Inside a pump's bell-shaped rotor, 500 a year, a column holds the magnetic bearing and motor cores (millimetres, heights from the pump's underside): a Ø111.94 stack slid in from below and ending at 252, lined up by a Ø4 rod 45 from the axis at 135°, up to 273. On top it seats a landing bearing, Ø68 and 12 wide with its upper face at 274.1, under a plate with four M3 screws on Ø79; from below, four M5 screws on Ø125 (from 22.5°) hold a magnet yoke whose flange ends at 61.6. It stands at 66 on a base with a Ø140 bore and eight M6 threads on Ø158, must pass down an estimated 40 W of coil heat, and has corrosive gas outside, where the rotor leaves Ø188 from 78 to about 115, narrows to Ø134 by about 185, keeps that to 258 and then closes in at about 45°, round a corner of 10 mm radius, to Ø70 at 291.

Cores, landing bearing and base must share one axis, and the coil heat goes down through the same piece. The column is turned from 6061-T6, with register and core bore cut in one chucking, and nickel plated against the gas. The landing bearing's seat opens upward, so it is bored in a second chucking, trued on the core bore.

Its outside of 128 mm keeps 3 mm from the rotor, and the 112 mm bore leaves an 8 mm wall. That wall's section is 3,016 mm², so 40 W over about 0.1 m cost 40 × 0.1 / (167 × 0.003) = 8 K. The top edge is bevelled by 17 mm, because a square corner would run into the closing rotor. At the bevel's lower edge the rotor's rounded corner leaves 2.4 mm.

An inner step at 252 mm height stops the cores. The bearing seat is 11.9 mm deep for a 12 mm bearing, so the outer ring stands 0.1 mm proud and the plate clamps it. Below, a foot of 139.96 mm enters the base by 4 mm, and a flange 176 mm across and 10 mm thick takes the screws.

The part in OpenSCAD (millimetres):

```openscad
// Column.

$fn = 96;
eps = 0.01;

BASE_Z = 66;
CHAMBER_R = 88;
COLUMN_R = 64;
COLUMN_Z = 274;
FOOT_R = 70;
FOOT_Z = 62;
COLUMN_FLANGE_Z = 76;
CORE_R = 56;
SLEEVE_R = 53;
KEY_AT = [45, 135];  // radius, angle
KEY_HOLE_D = 4.1;
SENSOR_H = 5;
BEARING_H = 20;
MOTOR_H = 30;
SHORT_SLEEVE = 12;
LONG_SLEEVE = 18;
YOKE_Z = 100;
LOWER_SENSOR_Z = YOKE_Z + SHORT_SLEEVE;
LOWER_BEARING_Z = LOWER_SENSOR_Z + SENSOR_H + SHORT_SLEEVE;
MOTOR_Z = LOWER_BEARING_Z + BEARING_H + LONG_SLEEVE;
UPPER_BEARING_Z = MOTOR_Z + MOTOR_H + LONG_SLEEVE;
UPPER_SENSOR_Z = UPPER_BEARING_Z + BEARING_H + SHORT_SLEEVE;
UPPER_TOUCH = [22.5, 34, 12];
NIP = 0.1;
UPPER_LIP_R = 31;

CORES_TOP_Z = UPPER_SENSOR_Z + SENSOR_H;
UPPER_TOUCH_Z = COLUMN_Z + NIP - UPPER_TOUCH[2];

EDGE = 0.5;         // chamfer on the foot and flange
SHOULDER = 17;      // chamfer at the top of the column
TOUCH_EDGE = 0.3;   // chamfer at the mouth of the upper bore

// Half section about z, as (r, z)
COLUMN = [
    [CORE_R, FOOT_Z + EDGE],
    [CORE_R + EDGE, FOOT_Z],
    [FOOT_R - 0.02 - EDGE, FOOT_Z],
    [FOOT_R - 0.02, FOOT_Z + EDGE],
    [FOOT_R - 0.02, BASE_Z],
    [CHAMBER_R - EDGE, BASE_Z],
    [CHAMBER_R, BASE_Z + EDGE],
    [CHAMBER_R, COLUMN_FLANGE_Z - EDGE],
    [CHAMBER_R - EDGE, COLUMN_FLANGE_Z],
    [COLUMN_R, COLUMN_FLANGE_Z],
    [COLUMN_R, COLUMN_Z - SHOULDER],
    [COLUMN_R - SHOULDER, COLUMN_Z],
    [UPPER_TOUCH[1] + TOUCH_EDGE, COLUMN_Z],
    [UPPER_TOUCH[1], COLUMN_Z - TOUCH_EDGE],
    [UPPER_TOUCH[1], UPPER_TOUCH_Z],
    [UPPER_LIP_R, UPPER_TOUCH_Z],
    [UPPER_LIP_R, CORES_TOP_Z + 5],
    [SLEEVE_R, CORES_TOP_Z + 5],
    [SLEEVE_R, CORES_TOP_Z],
    [CORE_R, CORES_TOP_Z]
];

// Places children on a circle of holes
module polar_places(r, count, z, start = 0) {
    for (i = [0 : count - 1])
        rotate([0, 0, start + 360 * i / count])
            translate([r, 0, z])
                children();
}

// Points a hole down instead of up
module down() {
    rotate([180, 0, 0]) children();
}

// Drilled hole going up from the origin, with a 118 degree tip
module plain(d, depth) {
    rotate_extrude()
        polygon([
            [0, -eps],
            [d / 2, -eps],
            [d / 2, depth],
            [0, depth + d / 2 / tan(59)]
        ]);
}

// Threads stand at their major diameter
module tapped(size, pitch, length, depth) {
    plain(size - pitch, depth);
    translate([0, 0, -eps])
        cylinder(d = size, h = length + eps);
}

difference() {
    rotate_extrude($fn = 360) polygon(COLUMN);

    // Column screws
    polar_places(79, 8, BASE_Z)
        plain(6.6, COLUMN_FLANGE_Z - BASE_Z + 0.5);

    // Upper retainer taps, M3
    polar_places(39.5, 4, COLUMN_Z)
        down() tapped(3, 0.5, 7, 8.5);

    // Yoke taps, M5
    polar_places(62.5, 4, FOOT_Z, 22.5)
        tapped(5, 0.8, 11, 12.3);

    // Key hole
    polar_places(KEY_AT[0], 1, COLUMN_Z, KEY_AT[1])
        down() plain(KEY_HOLE_D, 18);
}
```
